The deck of a small indoor classroom rover carries 0.5 kg of bare circuit boards and batteries and joins the two side frames; 2,000 are needed a year. From its middle, with the front toward -y, eight M3 screws hold it from above at x ±39.5 and ±61.5, y ±29.5 mm, and it must stay inside the tyres' outline of 211 x 203 mm. It takes a micro servo (body 23 x 12.2 mm, long side across, at y -74.7, screws at x ±14.5 or ±19), a rocker switch (cut-out 13 mm across by 19.2 mm along, at x -52, y 68) and a lead plug of 10.2 x 3.2 mm that rises at x ±51.5, y 0, while boards of unknown hole patterns need M3 fixing.

Bare boards will lie on this plate, so it should insulate, and its many openings should cost no tooling. Laser-cut acrylic does both. I make it 188 x 140 mm, inside the tyres' outline, and 2.5 mm thick. The payload's 4.9 N in the middle of the 79 mm between the inner screws gives 97 N mm, under 2 MPa over the 50 mm of plate left beside the central oval.

The frame holes are 4 mm for M3 screws, because eight of them must line up with two separate frames. The servo opening is 23.4 x 12.7 mm, which leaves about 0.2 mm on each side of the body. Ovals of 16 x 9 mm let each plug pass with its leads. Ten slots, 3.6 or 4.5 mm wide and at various angles, take M3 screws for boards whose hole patterns I can't know. The outer corners are rounded to 4.5 mm.

CAD program (CadQuery, mm):

```python
"""Deck."""

import cadquery as cq

BOTH = (-1, 1)
M3_CLEAR = 3.5
BOX_T = 19
ARCH_T = 3
POST_Y = 29.5
FRAME_X = 58.5  # the middle of a pair of plates
BRACKET_HOLE_AT = 6.5
DECK_L, DECK_W, DECK_T, DECK_CORNER, DECK_HOLE = 188, 140, 2.5, 4.5, 4
SERVO_Y, SERVO_OPENING, SERVO_HOLES, SERVO_HOLE = -74.7, (23.4, 12.7), (14.5, 19), 3.2  # SG90 micro servo
FRONT_HOLE_Y = -87.3
SWITCH_AT, SWITCH_OPENING = (-52, 68), (13, 19.2)
ROUND_AT, ROUND_D = (16.5, 50), 13
OVAL_X, OVAL = 50.5, (16, 9)
SIDE_SLOT_YS, SIDE_SLOT = (-43, 35), (12.7, 5.4)
DECK_SLOTS = [  # x, y, length, width, angle
    (0, 7.5, *OVAL, 0), (0, -58, 10.3, 3, 0),
    (-24.5, -24, 8.8, 3.6, 90), (-24.5, 24, 8.8, 3.6, 90), (25, 71.5, 8.6, 3.6, 0), (8.5, 41.5, 8.6, 3.6, 135),
    (-27.5, 77.5, 8.6, 4.5, 0), (8.5, 77.5, 8.6, 4.5, 0), (29, -21.5, 8.6, 4.5, 0),
    (-28, 41, 8.6, 4.5, 90), (28.5, 7.5, 8.6, 4.5, 90), (59.5, 72, 8.6, 4.5, 90),
]
PLATE_BACKS = (FRAME_X + BOX_T / 2, FRAME_X - BOX_T / 2 - ARCH_T)  # inboard faces of the outer and the inner plate

deck = (
    cq.Workplane("XY")
    .box(DECK_W, DECK_L, DECK_T, centered=(True, True, False))
    .edges("|Z")
    .fillet(DECK_CORNER)
)
for back in PLATE_BACKS:
    deck = (
        deck.rarray(2 * (back - BRACKET_HOLE_AT), 2 * POST_Y, 2, 2)
        .circle(DECK_HOLE / 2)
        .cutBlind(DECK_T)
    )
deck = (
    deck.moveTo(0, SERVO_Y)
    .rect(*SERVO_OPENING)
    .cutBlind(DECK_T)
    .pushPoints([(side * x, SERVO_Y) for x in SERVO_HOLES for side in BOTH])
    .circle(SERVO_HOLE / 2)
    .cutBlind(DECK_T)
    .moveTo(0, FRONT_HOLE_Y)
    .circle(M3_CLEAR / 2)
    .cutBlind(DECK_T)
    .moveTo(*SWITCH_AT)
    .rect(*SWITCH_OPENING)
    .cutBlind(DECK_T)
    .moveTo(*ROUND_AT)
    .circle(ROUND_D / 2)
    .cutBlind(DECK_T)
    .pushPoints([(side * OVAL_X, 0) for side in BOTH])
    .slot2D(*OVAL, 90)
    .cutBlind(DECK_T)
    .pushPoints([(side * OVAL_X, y) for y in SIDE_SLOT_YS for side in BOTH])
    .slot2D(*SIDE_SLOT, 90)
    .cutBlind(DECK_T)
)
for x, y, length, width, angle in DECK_SLOTS:
    deck = deck.pushPoints([(x, y)]).slot2D(length, width, angle).cutBlind(DECK_T)

result = deck
```
